The rear cap of a servo motor protects an encoder from coolant splash (IP65) and carries its M23 socket. It seats on the end face of a ring whose bore is 66 mm for the first 7 mm, then narrows to 65 mm and ends 13 mm deep; four M4 set screws in that ring point inward 5 mm below the face. The encoder, its bracket's screws and its coiled lead fill a cylinder 54 mm across that reaches 19 mm behind the face, and the socket points sideways with its axis 13.5 mm back, on a 25 mm square flange with four M2.5 screws 19.8 mm apart and a tail 19.8 mm across; 1,500 caps a year.

A cup with a flat pad on its side suits a gravity die casting in A356, poured through the pad. Only the spigot, its shoulder and the pad are then machined.

The room inside tapers by 1.5 degrees to leave its core, from 57 mm at the mouth to 54.9 at the floor, so the encoder's lead fits all the way. The floor lies 28 mm back, 9 mm clear of the encoder, and is 4 mm thick.

The spigot is 12 mm long and stops 1 mm short of the ring's floor. Its O-ring sits near the tip, beyond the set screws, so their holes are outside the seal. The screws bite into a groove 4.4 mm wide that runs all round, and the socket can be turned to any angle before they are tightened. The pad is 28 mm wide for the 25 mm flange, with blind threads. Two wings beside it and five fins complete the outside.

The model, in build123d:

```python
"""Encoder cover."""

import math
from build123d import *

COVER_AT = 215
SPIGOT_PLAY = 0.07  # on the diameter of every spigot
LEAD_IN = 0.5
GROOVE_W = 2.1
GROOVE_DEPTH = 1.15
DRAFT = 2
PITCH = {2.5: 0.45, 3: 0.5, 4: 0.7, 5: 0.8}
ADAPTER_BORE = 65
ADAPTER_MOUTH = 66
SET_SCREW_AT = 210
SOCKET_AT = 13.5
COVER_D, COVER_L, COVER_END_T = 70, 32, 4  # its rear end
COVER_SPIGOT_L, COVER_BORE = 12, 57
COVER_GROOVE_AT, CLAMP_GROOVE_W, CLAMP_GROOVE_DEPTH = -10.4, 4.4, 1
PAD_X, PAD_W, PAD_THREAD = 40.5, 28, 6
LUG_AT, LUG_L, WING_KNEE, WING_FOOT = 21, 10, (31, 23), (23, 28)
FIN_R, FIN_W, FIN_ANGLES = 37, 5, range(90, 315, 45)
SOCKET_HOLES = 19.8
SOCKET_HOLE = 20
UP = (Align.CENTER, Align.CENTER, Align.MIN)
DOWN = (Align.CENTER, Align.CENTER, Align.MAX)
FLIP = Rot(180, 0, 0)


def tan(degrees):
    return math.tan(math.radians(degrees))


def axial(z, angle=0, r=0):
    """A place whose z runs along the shaft."""
    return Rot(0, 0, angle) * Pos(r, 0, z)


def radial(z, angle, r):
    """A place whose z points away from the shaft."""
    return axial(z, angle, r) * Rot(0, 90, 0)


def section(points):
    """Half section of a turned piece, from (radius, z) corners."""
    with BuildSketch(Plane.XZ) as half:
        with BuildLine():
            Polyline(*points, close=True)
        make_face()
    return half.sketch


def band(inner_r, outer_r, z0, z1):
    return section([(inner_r, z0), (outer_r, z0), (outer_r, z1), (inner_r, z1)])


def ring_groove(bore, z):
    """Section of an O-ring groove on the spigot that enters this bore."""
    return band(bore / 2 - GROOVE_DEPTH, bore / 2, z, z + GROOVE_W)


def drilled_depth(d, thread):
    """Depth of the core hole under a blind thread."""
    return thread + 2.5 * PITCH[d]


def tapped(d, thread):
    """A blind tapped hole, down from z = 0."""
    core, depth = (d - PITCH[d]) / 2, drilled_depth(d, thread)
    with BuildPart() as hole:
        revolve(section([(0, 0), (d / 2, 0), (d / 2, -thread), (core, -thread), (core, -depth), (0, -depth - core / tan(59))]), Axis.Z)
    return hole.part


def drafted(outline, z, height, angle):
    """An outline raised from z by height (or lowered), narrowing by the draft angle as it goes."""
    way, prisms = (0, 0, math.copysign(1, height)), []
    for face in outline.faces():
        with BuildPart() as prism:
            extrude(Pos(0, 0, z) * face, amount=abs(height), dir=way)
            draft(prism.faces().filter_by(Axis.Z, reverse=True), Plane(origin=(0, 0, z), z_dir=way), angle)
        prisms.append(prism.part.solid())
    return Part(prisms)


def cored(outline, height, angle, radius):
    """What a die's core leaves: it widens from its floor upward, with the floor's edges rounded."""
    with BuildPart() as core:
        add(drafted(outline, 0, height, -angle))
        fillet(core.edges().group_by(Axis.Z)[0], radius)
    return core.part


COVER_SPIGOT_R, COVER_NECK_R = (ADAPTER_BORE - SPIGOT_PLAY) / 2, (ADAPTER_MOUTH - SPIGOT_PLAY) / 2
CLAMP_GROOVE_AT = SET_SCREW_AT - COVER_AT - CLAMP_GROOVE_W / 2
CLAMP_GROOVE_END = CLAMP_GROOVE_AT + CLAMP_GROOVE_W
COVER_SPIGOT = [(COVER_SPIGOT_R - LEAD_IN, -COVER_SPIGOT_L), (COVER_SPIGOT_R, -COVER_SPIGOT_L + LEAD_IN), (COVER_SPIGOT_R, CLAMP_GROOVE_END), (COVER_NECK_R, CLAMP_GROOVE_END + LEAD_IN), (COVER_NECK_R, 0)]
CLAMP_GROOVE_R = ADAPTER_BORE / 2 - CLAMP_GROOVE_DEPTH
SOCKET_SCREWS = [(u * SOCKET_HOLES / 2, v * SOCKET_HOLES / 2) for u in (-1, 1) for v in (-1, 1)]


def cover_body(front):
    """The cover's cast outside from z = front on: a drafted cup with the socket's pad, two wings and five fins."""
    top = PAD_X + 1.7  # with its milling stock
    with BuildSketch() as neck:
        Circle(COVER_D / 2)
        Rectangle(top, PAD_W, align=(Align.MIN, Align.CENTER))
        fillet(neck.vertices().group_by(Axis.X)[-2], 2)
    with BuildSketch() as wings:
        half = [(top, PAD_W / 2), WING_KNEE, WING_FOOT, (0, WING_FOOT[1])]
        Polygon(*[(x, -y) for x, y in half[::-1]], *half, align=None)
    with BuildSketch() as fins:
        with Locations([axial(0, a, COVER_D / 2) for a in FIN_ANGLES]):
            RectangleRounded(2 * FIN_R - COVER_D, FIN_W, 1.5)
    with BuildPart() as body:
        with Locations((0, 0, LUG_AT)):
            Cone(COVER_D / 2, COVER_D / 2 - (COVER_L - LUG_AT) * tan(DRAFT), COVER_L - LUG_AT, align=UP)
        fillet(body.edges().group_by(Axis.Z)[-1], 1)
        add(drafted(neck.sketch, LUG_AT, front - LUG_AT, DRAFT))
        add(drafted(wings.sketch, LUG_AT, LUG_L, DRAFT))
        add(drafted(fins.sketch, LUG_AT, LUG_L - 1, DRAFT))
    return body.part


def cover_room():
    depth = COVER_SPIGOT_L + COVER_L - COVER_END_T
    with BuildSketch() as floor:
        Circle(COVER_BORE / 2 - depth * tan(1.5))
    return Pos(0, 0, COVER_L - COVER_END_T) * FLIP * cored(floor.sketch, depth + 2, 1.5, 3)


pad = radial(SOCKET_AT, 0, PAD_X)
with BuildPart() as cover:
    add(cover_body(0))
    revolve(section([(0, -COVER_SPIGOT_L), *COVER_SPIGOT, (0, 0)]), Axis.Z)
    add(cover_room(), mode=Mode.SUBTRACT)
    revolve(ring_groove(ADAPTER_BORE, COVER_GROOVE_AT), Axis.Z, mode=Mode.SUBTRACT)
    revolve(band(CLAMP_GROOVE_R, ADAPTER_BORE / 2, CLAMP_GROOVE_AT, CLAMP_GROOVE_END), Axis.Z, mode=Mode.SUBTRACT)
    with Locations(pad):
        Box(2 * COVER_L, 2 * PAD_W, 5, align=UP, mode=Mode.SUBTRACT)
        Cylinder(SOCKET_HOLE / 2, PAD_X / 2, align=DOWN, mode=Mode.SUBTRACT)
        with Locations(SOCKET_SCREWS):
            add(tapped(2.5, PAD_THREAD), mode=Mode.SUBTRACT)

result = cover.part
```
